A drone's battery is changed through a hatch after every flight, often in rain. This frame sits under the rim of the opening, and the hatch closes on it.

Datum: middle of the opening, y aft.
- Opening: 154 x 237 mm, corner radius 10, in a 1.2 mm plastic shell. The shell's crown climbs about 30 mm from front to rear, and it falls about 25 mm from crown to sides.
- Hatch: flush, 1.2 mm thick. Along each side a lip, 6.5 mm in from the opening's edge, reaches 4 mm below its underside and centres it. Two upright M3 x 10 thumb screws at y -107.5 and +107.5 bear 1.2 mm above the shell's outside. Round each, a 10 mm pad reaches 4 mm below that bearing face, with a 6.5 mm retaining washer down to 4.8 mm.
- The pack, 130 wide and 195 long, centred at y -3, must lift straight out.
- Air can pull the hatch up with 22 N.
- Threads must last through daily use.
- 120 a year.

The frame has to follow a surface that curves both ways and carry two deep lugs. Sintered PA12 makes that in one piece without a tool.

It laps 5 mm under the shell for glue, 12 mm at the turn buttons, and stands 6 mm into the opening as a ledge. The ledge lies 1 mm below the hatch's underside, so a 1.5 mm foam tape is squeezed by a third and seals where the hatch is held down. The ledge itself is 1.2 mm thick.

The two screws alone don't seal the sides, because both stand on the hatch's middle line. Taken as a 77 mm strip of 1.2 mm PA12 (1,700 MPa) fixed at that line, each side would lift about 11 mm under the 22 N of air, and the tape can follow only 0.5 mm. So the lap widens to 12 mm at y -90, -30, 30 and 90 on each side, and carries a turn button there that holds the hatch's rim down, on an M3 screw with a lock nut and a sealing washer. The shell's designer is asked for eight 3.4 mm holes in line with those in the lap.

The hatch's designer is asked for two things, and the seal depends on both. Under each button, 3 mm in from the hatch's edge, it needs a pad about 1 mm high, because the shell curves away under a flat button. And its lip must run all round, broken only at the lugs, and reach 10 mm down, or the ends and corners would still lift. With 15 mm of skin such a lip has 328 mm4. Under 0.15 N/mm from tape and air the corner, 28 mm past the last button, lifts about 0.3 mm, and the lip bows about 0.15 mm over the 80 mm from screw to corner. The middle of that length lifts about 0.3 mm in all. The tape can follow that.

At each end a lug 10 mm wide takes a knurled metal M3 insert, because a thread in nylon would wear with daily use. Air pulls with 22 N, and the tape, 4 mm wide and 780 long, pushes with about 94 N at 0.03 MPa, so with the buttons open each screw holds up to 58 N; an M3 insert in PA12 holds several times that. The hatch's pad stands on the lug, in a pocket above the insert, and its washer clears the insert by 0.4 mm.

The ledge leaves 142 mm across, 6 mm more than the pack on each side. Between the lugs there are 205 mm for a pack of 195, with 2 mm to spare at the front and 8 at the rear.

CAD program (CadQuery, mm):

```python
"""Front coaming. Y runs aft from the drone's nose and Z up from its feet; the middle of the opening lies at y 291.5."""

import math
import cadquery as cq

SHELL = 1.2
NYLON_WALL = 1.2
BOND = 0.2
JOINT_Y = 915
TAIL_END = 1234
SEAM_Z = 165
POD_ROWS = [  # y, half width, bottom, widest line, top, lean of the lower sides, fullness below and above
    (0, 5, 160, SEAM_Z, 170, 0, 2, 2), (8, 16, 149, SEAM_Z, 180, 0, 2, 2), (30, 37, 135, SEAM_Z, 189, 0, 2, 2),
    (80, 66, 123, SEAM_Z, 204, 0, 2.2, 2), (160, 92, 118, SEAM_Z, 224, 0, 2.5, 2), (260, 106, 117, SEAM_Z, 240, 0, 2.8, 2),
    (360, 110, 120, SEAM_Z, 252, 1, 3.2, 2.1), (460, 105, 122, SEAM_Z, 261, 3, 3.8, 2.3), (560, 90, 120, SEAM_Z, 260, 7, 4.5, 2.6),
    (660, 75, 117, SEAM_Z, 245, 8, 5, 2.8), (780, 64, 117, SEAM_Z, 224, 5, 5, 2.7), (JOINT_Y, 55, 117, SEAM_Z, 204, 3, 4.2, 2.6),
    (1020, 48, 118, 162, 195, 1, 3, 2.4), (1130, 40, 122, 159, 191, 0, 2.3, 2.2), (TAIL_END, 29, 129, 158, 187, 0, 2, 2)]
FRONT_HATCH = (173, 410, 77)
HATCH_R = 10
HATCH_SCREW_IN = 11
HATCH_PAD = (10, 4)
HATCH_INSERT = 5.2
COAMING_LAP = 5
LEDGE = 6
REBATE = 1
BUTTON_Y = (-90, -30, 30, 90)  # turn buttons on each side, from the middle of the opening
BUTTON_LAP = 12  # under the shell, at a button
BUTTON_PAD = 12  # length of that wider lap
BUTTON_HOLE = 3.4


def rod(start, end, d):
    """A round bar between two points."""
    way = end - start
    return cq.Workplane(cq.Plane(start, normal=way)).circle(d / 2).extrude(way.Length)


def solve(function, low, high):
    """Where a function changes sign between low and high."""
    rising = function(high) > 0
    for _ in range(22):
        middle = (low + high) / 2
        low, high = (low, middle) if (function(middle) > 0) == rising else (middle, high)
    return (low + high) / 2


def loop(*runs):
    """A closed outline through runs of points: a spline through each run, and lines between them."""
    edges = []
    for run, following in zip(runs, runs[1:] + runs[:1]):
        if len(run) > 1:
            edges.append(cq.Edge.makeSpline(run, parameters=list(range(len(run)))))
        if (following[0] - run[-1]).Length > 1e-5:
            edges.append(cq.Edge.makeLine(run[-1], following[0]))
    return cq.Wire.assembleEdges(edges)


class Form:
    """A body along an axis, through rows that begin with their station. It closes roundly toward the station `tip`.
    point(station, u) runs round a section as u goes from -1 to 1."""

    def set_up(self, rows, axis, tip=None, density=2.5):
        self.rows, self.axis, self.tip, self.density = rows, cq.Vector(axis), tip, density
        self.knots = [self.pace(r[0]) for r in rows]
        rates = [[(v - u) / (q - p) for u, v in zip(a[1:], b[1:])] for a, b, p, q in zip(rows, rows[1:], self.knots, self.knots[1:])]
        self.slopes = [rates[0], *([2 * p * q / (p + q) if p * q > 0 else 0 for p, q in zip(a, b)] for a, b in zip(rates, rates[1:])), rates[-1]]

    def pace(self, station):
        return station if self.tip is None else math.copysign(abs(station - self.tip) ** 0.5, station - self.tip)

    def row(self, station):
        """The sizes at a station, on curves that pass through the rows and never overshoot them."""
        pace = self.pace(station)
        k = min(max(sum(knot <= pace for knot in self.knots) - 1, 0), len(self.rows) - 2)
        h = self.knots[k + 1] - self.knots[k]
        t = (pace - self.knots[k]) / h
        return [(1 + 2 * t) * (1 - t) ** 2 * a + t * (1 - t) ** 2 * h * p + t * t * (3 - 2 * t) * b + t * t * (t - 1) * h * q
                for a, b, p, q in zip(self.rows[k][1:], self.rows[k + 1][1:], self.slopes[k], self.slopes[k + 1])]

    def stations(self, start, end):
        """Stations for a loft: so many to a row, and closer toward its ends and toward a round tip."""
        a, b = self.pace(start), self.pace(end)
        count = max(round(self.density * len(self.rows) * (b - a) / (self.knots[-1] - self.knots[0])), 3)
        extra = (0.3, 0.6, 1.5) if count > 6 else ()
        paces = [a + (b - a) * k / count for k in sorted([*range(count + 1), *extra, *(count - k for k in extra)])]
        return paces if self.tip is None else [self.tip + p * abs(p) for p in paces]

    def normal(self, station, u):
        across = self.point(station, u + 1e-3) - self.point(station, u - 1e-3)
        return (self.point(station + 0.05, u) - self.point(station - 0.05, u)).cross(across).normalized()

    def inner(self, station, u, inset):
        """The point of that section which lies `inset` under the surface."""
        if not inset:
            return self.point(station, u)
        normal = self.normal(station, u)
        flat = normal - self.axis * normal.dot(self.axis)
        return self.point(station, u) - flat * (inset / flat.dot(flat))

    def flank(self, station, start, end, inset=0):
        return [self.inner(station, start + (end - start) * k / 16, inset) for k in range(17)]

    def solid(self, start, end, inset=0):
        return cq.Solid.makeLoft([self.section(s, inset) for s in self.stations(start, end)])


class Pod(Form):
    """A body along Y. Rows: y, half width, bottom, widest line, top, how far the lower sides lean in, fullness below and above (2: an ellipse)."""

    def set_up(self, rows, tip=None, draft=0, density=2.5):
        super().set_up(rows, (0, 1, 0), tip, density)
        self.draft = math.tan(math.radians(draft))
        return self

    def point(self, y, u):
        half, bottom, middle, top, lean, below, above = self.row(y)
        c, s = math.cos(math.pi * u), math.sin(math.pi * u)
        n, high, lean = (above, top - middle, 0) if s > 0 else (below, middle - bottom, lean)
        reach = (abs(c) ** n + abs(s) ** n) ** (-1 / n)
        return cq.Vector((half - lean * (reach * s) ** 2 - self.draft * high * abs(reach * s)) * reach * c, y, middle + high * reach * s)

    def section(self, y, inset=0):
        return loop(self.flank(y, -1, 0, inset), self.flank(y, 0, 1, inset))

    def height(self, x, y, side):
        """Z of the upper (1) or lower (-1) surface."""
        return self.point(y, solve(lambda u: self.point(y, u).x - x, 0, side)).z


POD = Pod().set_up(POD_ROWS, tip=-1, draft=2, density=4)


def hatch_screws(hatch):
    """Upright, on a pad at each end."""
    return [(0, y, round(POD.height(0, y, 1) + 1.2, 1)) for y in (hatch[0] + HATCH_SCREW_IN, hatch[1] - HATCH_SCREW_IN)]


def prism(x, y, width, length, radius, start, end):
    """An upright rounded rectangle, from one height to another."""
    return cq.Workplane(origin=(x, y, start)).rect(width, length).extrude(end - start).edges("|Z").fillet(radius)


def hatch_opening(hatch, gap=0):
    start, end, half = hatch
    return prism(0, (start + end) / 2, 2 * (half - gap), end - start - 2 * gap, HATCH_R - gap, SEAM_Z + 10, 300)


def under_hatch(outline, depth):
    """The fuselage round a hatch, from so far under its surface."""
    return cq.Workplane(obj=POD.solid(outline[0] - 12, outline[1] + 12, depth))


outline = FRONT_HATCH

screws = hatch_screws(outline)
lugs = [prism(x, y + 4 * way, 10, 18, 4.9, z - 13, z + 3) for (x, y, z), way in zip(screws, (-1, 1))]
button_rows = [(outline[0] + outline[1]) / 2 + y for y in BUTTON_Y]

lap = hatch_opening(outline, -COAMING_LAP)
for y in button_rows:
    lap = lap.union(prism(0, y, 2 * (outline[2] + BUTTON_LAP), BUTTON_PAD, 4, SEAM_Z + 10, 300))

opening = hatch_opening(outline, LEDGE)
inside = under_hatch(outline, SHELL + REBATE + NYLON_WALL)
for lug in lugs:
    opening = opening.cut(lug)
    inside = inside.cut(lug)

frame = (
    under_hatch(outline, SHELL + BOND)
    .intersect(lap)
    .cut(opening)
    .cut(inside)
    .cut(hatch_opening(outline).cut(under_hatch(outline, SHELL + REBATE)))
)

for place in screws:
    top = cq.Workplane(origin=place)
    frame = (
        frame
        .cut(top.workplane(offset=-HATCH_PAD[1]).rect(12, HATCH_PAD[0] + 1).extrude(HATCH_PAD[1] + 5))
        .cut(top.circle(7.5 / 2).extrude(-HATCH_INSERT))
        .cut(top.circle(4 / 2).extrude(-11.5))
    )

for y in button_rows:
    for x in (outline[2] + BUTTON_LAP / 2, -outline[2] - BUTTON_LAP / 2):
        u = solve(lambda v: POD.point(y, v).x - x, 0, 1)
        middle, way = POD.point(y, u), POD.normal(y, u)
        frame = frame.cut(rod(middle + way * 5, middle - way * 5, BUTTON_HOLE))  # M3, square to the shell

result = frame
```
